To tighten a tattoo machine's tube clamp without a tool, the artist needs a crossbar on the clamp's key. The key's head is 8 mm in diameter and has a 3.5 mm hole straight through it, in which this part must stay for good. Finger and thumb put up to 0.6 N m on it, often through thin gloves that must not tear. One goes into each machine, 30,000 a year.

A plain round pin, pressed in, does this without a thread or a second piece. It is headed from C10C wire and blackened. The diameter is 3.54 mm for a 3.5 mm hole, and that 0.04 mm of interference holds it.

At 21 mm long it stands out 6.5 mm on each side, enough for a fingertip. If the fingers push halfway along those ends, 0.6 N m takes 41 N on each. That bends the pin by 41 x 3.25 = 133 N mm at the head's surface, or about 30 MPa, so soft steel is ample.

Both ends are rounded by 1.6 mm, nearly to a hemisphere. That spares gloves and also leads the pin into the hole.

CAD program (FreeCAD, mm):

```python
"""Key pin."""

import FreeCAD as App
import Part
from FreeCAD import Vector

KEY_PIN_D = 3.5
KEY_PIN_L = 21
KEY_PIN_END = 1.6
KEY_PIN_FIT = 0.04

radius = (KEY_PIN_D + KEY_PIN_FIT) / 2
half = KEY_PIN_L / 2

lower = Part.makeCylinder(radius, half, Vector(0, 0, -half))
upper = Part.makeCylinder(radius, half)
pin = lower.fuse(upper)

end_edges = [e for e in pin.Edges if abs(e.CenterOfMass.z) > half - 0.01]
result = pin.makeFillet(KEY_PIN_END, end_edges)
Part.show(result)
```
